- The job is to prop the upper end of a gate valve's drive shaft when the drive stalls. Two ball bearings lower down guide the shaft in ordinary running, and this part must not fight them.
- Depths count from the top of the aluminium gear housing. Its roof is 7 mm thick and has an 18 mm hole on the shaft's axis.
- The shaft's steel neck is 14 mm across and passes right through. It turns 125° and back.
- An indicator box lies flat on the roof. The pinion's nut turns 1 mm below it. Nothing may stand out on either side.
- At 7 bar a stalled rack pushes the shaft sideways with 3.75 kN at depth 22. The nearest bearing's middle is at depth 52.
- Air side, up to 80 °C, 200,000 cycles.
- 600 a year, one in each valve.

- **Play:** the bore is turned to 14.2 mm, and pressing in closes it to about 14.15. That leaves 0.075 mm all round, so a centred shaft runs free in its bearings and touches only when it bends.
- **Length:** 6 mm fits within the 7 mm roof. Taken as a simple beam between bearing and bush, the shaft puts about 3.75 × 30/49 = 2.3 kN on the bush, or 2,300/(14 × 6) = 27 MPa.
- **Material:** CuSn12 bronze takes the rubbing of the steel neck, which would wear the aluminium roof.
- **Press fit:** 18.05 mm in an 18 mm hole. Aluminium grows slightly more than bronze, but at 80 °C this costs only about 0.004 mm of the 0.05. No flange or screw is needed.
- **Form:** a plain turned sleeve, with 0.4 mm chamfers on the outer edges to start it in the hole.

CAD program (OpenSCAD, mm):

```openscad
// Top bush. Props the shaft above the pinion when the drive stalls.
// z = 0 is its lower end, at depth 6; its upper end lies flush with the housing's top.

$fn = 96;

neck_d = 14;
top_bush_d = 18;
top_bush_l = 6;
top_play = 0.15;
bush_fit = 0.05;

bore = neck_d + top_play + bush_fit;
d = top_bush_d + bush_fit;
length = top_bush_l;
edge = 0.4;

// A profile of (radius, z), revolved about z.
module turned(points) {
    rotate_extrude()
        polygon(points);
}

turned([
    [bore / 2, 0],
    [d / 2 - edge, 0],
    [d / 2, edge],
    [d / 2, length - edge],
    [d / 2 - edge, length],
    [bore / 2, length]
]);
```
